This is the body of a single-use cell strainer. It holds a mesh disc, receives 0.45 ml from a pipette and fits a rigid polystyrene tube. Depths are from the tube's edge with the cap fully home.

- Tube: outside 12.0 to 12.4 mm; bore 10.5 to 10.9, commonly 10.75; edges broken 0.2. Some have a 12.2 collar from depth 0 to 5, with a 0.4 ramp below.
- Mesh: woven nylon, 8.6 mm across, 0.06 thick, with three ears 1.2 wide on a 9.3 circle; underside at depth 8.45; the middle 7 mm stays open.
- Two positions: home, sealed in the bore; and raised 2 to 4 mm, held against a 3 N pull, with air escaping.
- Closing force up to 30 N on any of these tubes; thumb 45 N, pipette on mesh 3 N.
- Room: 18 mm across, 16 high.
- Electron-beam sterilised; water, buffer, ethanol wipe; no glue.
- Translucent red.
- 2,000,000 a year.

The tube is rigid and varies by 0.4 mm, so the body has to be the spring. LDPE is soft enough, takes the beam and colours well. I injection-mould it round the mesh, burying 0.8 mm of the disc's edge, because polyethylene will not fuse to nylon.

Six lugs on an 11.8 mm circle grip every tube by 0.1 to 0.3 mm a side and leave air gaps between them. Their crests sit just below the collar in the raised position. The outer ribs stand midway between the lugs, so the skirt can bend behind each one.

The hanging well holds 0.60 ml. Outside it, four ledges reaching 11.1 mm catch the tube's inner edge and give way under a firm push. A 10.95 mm bead then seals with 0.2 mm of squeeze in a 10.75 bore, sprung by a 0.35 mm wall, short enough for an easy-flowing LDPE to fill. The tightest tube sets that thickness. With a 0.6 mm wall the ledges would take about 20 N to pass in a 10.75 bore, and the lugs rub with 4 N; a 10.5 bore overlaps the ledges by 0.3 mm a side instead of 0.175, which would make 34 + 4 = 38 N, and 46 N on a 12.4 tube, where the lugs rub with 12 N. The wall's stiffness falls at least with the power 1.5 of its thickness, so at 0.35 mm the 34 N drops to about 15 N and the tightest tube passes the ledges at about 27 N. The bead comes out a little higher: a 10.5 bore squeezes it 0.45 mm, which with the thicker wall would take 25 N, and 9 N more for the ledges' crests. Around the bead the wall averages 0.45 mm instead of 0.7, so these drop to about 13 + 4 = 17 N, and the tightest tube closes at 17 + 12 = 29 N, only just inside the 30 N asked. In a 10.9 bore the ledges still hold the raised cap with about 5 + 4 = 9 N, against the pipette's 3 N. Lugs, ledges and bead are shallow and ramped, so they strip off the core.

CAD program (CadQuery, mm):

```python
"""Cap. Its origin is the mesh's seat, which so stays in place when the mould is scaled up for shrinkage."""

from math import radians, tan
import cadquery as cq

TUBE_D = 12.0
TUBE_BORE = 10.75  # has no standard; the cap is made for bores of 10.5 to 10.9
HEIGHT, WALL, DRAFT = 14.0, 0.7, 1.0
RIM_D, RIM_H = 16.0, 1.0
SKIRT_D, SKIRT_DRAFT = 14.8, 0.5
SKIRT_BORE, TOP_BORE = 13.6, 12.6  # the wall is thinnest at the mouth, where it is the lugs' spring
CEILING = HEIGHT - WALL  # stop for the tube's edge
LEAD_IN, RIM_CHAMFER, TOP_R, ROOT_R = 0.5, 0.15, 0.3, 0.2
RIBS, RIB_D, RIB_W, RIB_R = 6, RIM_D - 0.05, 0.9, 0.25
RIB_TOP, RIB_BEVEL, RIB_DRAFT = 12.6, 35, 0.6
LUG_CIRCLE, LUG_W, LUG_H, LUG_CATCH, LUG_BLEND = TUBE_D - 0.2, 1.1, 0.85, 0.35, 2.5
LUG_START, CREST_FROM, CREST_TO, CATCH_TO = 1.2, 2.8, 3.8, 5.4
TAIL_D = TOP_BORE + 0.05  # a lug's tail fades out higher up the skirt, so that it strips off the core
WELL_END, WELL_END_D, ORIFICE_D, ORIFICE_DRAFT = 4.5, 9.2, 7.0, 5
KNEE_D, KNEE_Z = 9.9, 7.5
WELL_BORE, BORE_FROM, KNEE_BORE = 9.9, 10.8, 8.8
SQUEEZE, PLUG_WALL = 0.2, 0.35  # the squeeze is on the diameter; the wall is thin so that a 10.5 bore closes within 30 N
BEAD_D, BEAD_FROM, BEAD_TO, BEAD_R = TUBE_BORE + SQUEEZE, 11.5, 12.0, 0.4
CONE_Z, CONE_BLEND, WAIST_D, WAIST_Z = 9.0, 4.0, WELL_BORE + 2 * PLUG_WALL, 12.5
VENTS, VENT_D, VENT_ARC, VENT_CREST, LEDGE_Z, LEDGE_ANGLE = 4, 11.1, 15, 0.2, 9.5, 40
MESH_D, MESH_T = 8.6, 0.06  # its edge is buried in the well's floor
MESH_Z = WELL_END + 0.35  # the plastic runs through the weave and skins it over
EARS, EAR_CIRCLE, EAR_W = 3, WELL_END_D + 0.1, 1.2  # they centre the disc in the mould's pocket for the well's end


def drafted(d, rise, angle=DRAFT):
    """Radius of a face of diameter d that has leaned inward over rise."""
    return d / 2 - rise * tan(radians(angle))


def corner(point):
    """Selector for the corner of an upright section at point."""
    return cq.selectors.NearestToPointSelector(point)


def polar(body, part, count, start_angle=0):
    """The body with count copies of part joined to it around the axis."""
    for i in range(count):
        body = body.union(part.rotate((0, 0, 0), (0, 0, 1), start_angle + i * 360 / count))
    return body


def grip_rib():
    depth = (RIB_D - SKIRT_D + WALL) / 2
    ends = []
    for rise in (0, HEIGHT - RIM_H):
        end = cq.Sketch().rect(depth, 2 * drafted(RIB_W, rise, RIB_DRAFT)).vertices().fillet(RIB_R).reset()
        ends.append(end.moved(cq.Location((drafted(RIB_D, rise, RIB_DRAFT) - depth / 2, 0, RIM_H + rise))))
    rib = cq.Workplane("XY").placeSketch(*ends).loft(ruled=True)
    tip = drafted(RIB_D, RIB_TOP - RIM_H, RIB_DRAFT)
    bevel = cq.Plane(origin=(tip, 0, RIB_TOP), xDir=(0, 1, 0), normal=(1, 0, tan(radians(RIB_BEVEL))))
    return rib.cut(cq.Workplane(bevel).rect(5, 5).extrude(5))


def snap_lug():
    """An oval bar, half sunk in the skirt: lead-in, crest, catch and a long tail."""
    crest = LUG_CIRCLE / 2
    back = [(SKIRT_BORE / 2, LUG_START), (crest, CREST_FROM), (crest, CREST_TO), (crest + LUG_CATCH, CATCH_TO), (TAIL_D / 2, CEILING)]
    points = [cq.Vector(r + LUG_H, z) for r, z in back]
    path = cq.Workplane("XZ").moveTo(points[0].x, points[0].y)
    for before, bend, after in zip(points, points[1:], points[2:]):
        u, v = (before - bend).normalized(), (after - bend).normalized()
        reach = LUG_BLEND / tan(u.getAngle(v) / 2)
        start, end = bend + u * reach, bend + v * reach
        path = path.lineTo(start.x, start.y).tangentArcPoint((end.x, end.y), relative=False)
    path = path.lineTo(points[-1].x, points[-1].y)

    run = points[1] - points[0]
    foot = cq.Plane(origin=(points[0].x, 0, points[0].y), xDir=(0, 1, 0), normal=(run.x, 0, run.y))
    lug = cq.Workplane(foot).ellipse(LUG_W / 2, LUG_H).sweep(path, transition="transformed")
    outside = cq.Workplane("YZ", origin=(SKIRT_BORE / 2, 0, 0)).rect(2 * LUG_W, 3 * HEIGHT).extrude(RIM_D)
    return lug.cut(outside)


def vent_rib():
    """A straight ledge for the tube's edge, a short crest, and a tail that runs out in the cone, clear of the sealing line."""
    crest, root = VENT_D / 2, (KNEE_D - PLUG_WALL / 2) / 2
    tail = (WAIST_D - PLUG_WALL) / 2  # ends inside the thin wall, not in the well
    foot = LEDGE_Z - (crest - root) / tan(radians(LEDGE_ANGLE))
    return (
        cq.Workplane("XZ")
        .polyline([(root, foot), (crest, LEDGE_Z), (crest, LEDGE_Z + VENT_CREST), (tail, BEAD_FROM)])
        .close()
        .revolve(VENT_ARC, (0, 0, 0), (0, 1, 0))
        .rotate((0, 0, 0), (0, 0, 1), -VENT_ARC / 2)
    )


def make_mesh():
    disc = cq.Workplane("XY").circle(MESH_D / 2).extrude(MESH_T)
    ear = cq.Workplane("XY").box(EAR_CIRCLE / 2, EAR_W, MESH_T, centered=(False, True, False))
    return polar(disc, ear, EARS)


plug = [(WELL_END_D / 2, WELL_END), (KNEE_D / 2, KNEE_Z), (drafted(KNEE_D, KNEE_Z - CONE_Z), CONE_Z),
        (BEAD_D / 2, BEAD_FROM), (BEAD_D / 2, BEAD_TO), (WAIST_D / 2, WAIST_Z),
        (drafted(WAIST_D, WAIST_Z - CEILING), CEILING)]
slot = [(TOP_BORE / 2, CEILING), (SKIRT_BORE / 2, 0)]  # slot for the tube
rim = [(drafted(RIM_D, RIM_H), 0), (RIM_D / 2, RIM_H), (SKIRT_D / 2, RIM_H)]
skirt_top = (drafted(SKIRT_D, HEIGHT - RIM_H, SKIRT_DRAFT), HEIGHT)
well = [(drafted(WELL_BORE, WAIST_Z - HEIGHT), HEIGHT), (drafted(WELL_BORE, WAIST_Z - BORE_FROM), BORE_FROM),  # inside of the well
        (KNEE_BORE / 2, KNEE_Z), (ORIFICE_D / 2, MESH_Z + MESH_T), (ORIFICE_D / 2, MESH_Z),
        (drafted(ORIFICE_D, WELL_END - MESH_Z, ORIFICE_DRAFT), WELL_END)]  # its opening and land

section = cq.Sketch().polygon([*plug, *slot, *rim, skirt_top, *well, plug[0]])
for radius, points in (
    (CONE_BLEND, plug[1:4]),
    (BEAD_R, plug[4:6]),
    (TOP_R, [skirt_top, well[0]]),
    (ROOT_R, [plug[-1], slot[0], rim[-1]]),
):
    for point in points:
        section = section.vertices(corner(point)).fillet(radius).reset()
section = section.vertices(corner(slot[-1])).chamfer(LEAD_IN).reset()
section = section.vertices(corner(rim[0])).chamfer(RIM_CHAMFER).reset()

cap = cq.Workplane("XZ").placeSketch(section).revolve(360, (0, 0, 0), (0, 1, 0))
cap = polar(cap, grip_rib(), RIBS)
cap = polar(cap, snap_lug(), RIBS, start_angle=180 / RIBS)
cap = polar(cap, vent_rib(), VENTS)

result = cap.translate((0, 0, -MESH_Z)).cut(make_mesh())
```
